This part joins an E1.S drive to its latch, so that the drive can be changed by hand while the server runs.

Datum: y rearwards from the latch lever's face, z from the bay's floor, x from the drive's middle.
- The drive's mounting ear starts at y 11.7 and fills x 0 to 3. It has M2 threads at y 15.5, z 6 and 28, entered from the negative x side.
- The lever turns on a 1.5 mm pin at y 4.2, z 3.7. It must stop at 55 degrees open, on the claw at its foot. With the lever shut, the claw's rear face runs from y 7.6, z 0 down to y 6.8, z -2.4.
- The release button turns on a 1.5 mm pin at y 6.8, z 29, and must stop after 15 degrees. At rest its back lies at y 1.6, and its tail needs a stop at y 9.8, z 26.2 to 27.4. Its 1.8 mm bore coil spring pushes rearwards at z 32.6, against a face at y 9.8.
- Both need 6.8 mm of width between their bearings.
- The bay is 34.2 mm high; bays are 12 mm apart.
- A key 2 mm wide and 1.7 mm high stands on the floor midway between bays, at y 3.8 to 4.8 from the datum of a drive that is fully in. It must block an upside-down drive only.
- Air must reach the drive. Flame-retardant; 6,000 a year.

Two pivots, three stops and a spring seat in a 9.5 mm wide body suggest one moulding. I use flame-retardant PBT with 30% glass, because the press-fitted pins and the screws need a stiff material that holds its size. The mould parts down the middle, and one slide from the front forms the channel and the vents.

Two cheeks about 1.3 mm thick stand either side of the 6.8 mm channel. Holes of 1.49 mm through both grip the pins. The back wall is 1.7 mm thick. A slope low in it stops the open lever, and the cheeks' upper front edges slope at 15 degrees to stop the button. A 1.6 mm peg centres the spring.

Two pads behind the back wall lie against the drive's ear and take the screws. Lugs at the top stand 0.9 mm out on each side. Upright, they pass far above the key; upside down, they run into it. Three openings in the back wall let air through.

CAD program (CadQuery, mm):

```python
"""Carrier."""

import math

import cadquery as cq


def row(first, pitch, count):
    return [first + pitch * k for k in range(count)]


DRAFT = 0.5
DRIVE_T = 9.5
BAY_H = 34.2
CHANNEL = 6.8
CHEEK_Y = 2.05
BACK_Y = (9.8, 11.5)
LEVER_PIVOT = (4.2, 3.7)
LEVER_SWING = 55
CLAW_BACK = (7.6, 0)
CLAW_TIP = (6.8, -2.4)
LUG = (0.9, 5, 1.4)
KEY_PIVOT = (6.8, 29)
KEY_SPRING_Z = 32.6
HINGE_D = 1.5
LEVER_VENTS = row(16.2, 3.9, 3)
DRIVE_SCREWS = [(15.5, 6), (15.5, 28)]


def block(xs, ys, zs):
    return cq.Workplane("XY", origin=(xs[0], ys[0], zs[0])).box(
        xs[1] - xs[0], ys[1] - ys[0], zs[1] - zs[0], centered=False
    )


def pins(points, d, reach=3):
    return cq.Workplane("YZ").pushPoints(points).circle(d / 2).extrude(reach, both=True)


def swung(at):
    """A (y, z) point of the lever when it is open."""
    a = math.radians(LEVER_SWING)
    y, z = at[0] - LEVER_PIVOT[0], at[1] - LEVER_PIVOT[1]
    return (
        LEVER_PIVOT[0] + y * math.cos(a) - z * math.sin(a),
        LEVER_PIVOT[1] + y * math.sin(a) + z * math.cos(a),
    )


def carrier_core():
    """The channel between the cheeks, with a slope in its back wall that stops the open lever's claw, and the vents."""
    root, tip = swung(CLAW_BACK), swung(CLAW_TIP)
    end = (BACK_Y[1], root[1] + (tip[1] - root[1]) * (BACK_Y[1] - root[0]) / (tip[0] - root[0]))
    mouth = (CHANNEL + 0.35) / 2
    floor = mouth - (10 + BACK_Y[0]) * math.tan(math.radians(DRAFT))
    core = (
        cq.Workplane("XY", origin=(0, 0, -3))
        .polyline([(-mouth, -10), (mouth, -10), (floor, BACK_Y[0]), (-floor, BACK_Y[0])])
        .close()
        .extrude(BAY_H + 6)
        .edges("|Z")
        .edges(">Y")
        .fillet(0.4)
    )
    slope = (
        cq.Workplane("YZ")
        .polyline([root, (root[0], -2), (end[0], -2), end])
        .close()
        .extrude(CHANNEL / 2 - 0.15, both=True)
    )
    core = core.union(slope)
    for z in LEVER_VENTS:
        core = core.union(block((-2.2, 2.2), BACK_Y, (z - 4.3, z - 1.5)))
    spring_peg = cq.Workplane("XZ", origin=(0, BACK_Y[0], KEY_SPRING_Z)).circle(0.8).extrude(1.5)
    return core.cut(spring_peg)


top, nose = BAY_H - 0.2, LEVER_PIVOT[0] - CHEEK_Y
carrier = (
    cq.Workplane("YZ")
    .moveTo(LEVER_PIVOT[0], LEVER_PIVOT[1] - nose)
    .lineTo(BACK_Y[0], LEVER_PIVOT[1] - nose)
    .lineTo(BACK_Y[0], 0.2)
    .lineTo(BACK_Y[1], 0.2)
    .lineTo(BACK_Y[1], top)
    .lineTo(2.76, top)
    .lineTo(CHEEK_Y, 31.4)  # the button stops on the slope
    .lineTo(CHEEK_Y, LEVER_PIVOT[1])
    .threePointArc(
        (LEVER_PIVOT[0] - nose * math.sqrt(0.5), LEVER_PIVOT[1] - nose * math.sqrt(0.5)),
        (LEVER_PIVOT[0], LEVER_PIVOT[1] - nose),
    )
    .close()
    .extrude(DRIVE_T / 2, taper=DRAFT)
    .mirror("YZ", union=True)
)
carrier = carrier.union(
    block((-DRIVE_T / 2 - LUG[0], DRIVE_T / 2 + LUG[0]), (BACK_Y[1] - LUG[1], BACK_Y[1]), (top - LUG[2], top))
)
carrier = carrier.cut(carrier_core())
for y, z in DRIVE_SCREWS:
    carrier = carrier.union(block((-2, 0), (BACK_Y[1] - 0.2, y + 3), (z - 3, z + 3)))
carrier = carrier.cut(pins(DRIVE_SCREWS, 2.3))
carrier = carrier.cut(pins([LEVER_PIVOT, KEY_PIVOT], HINGE_D - 0.01, DRIVE_T))

result = carrier
```
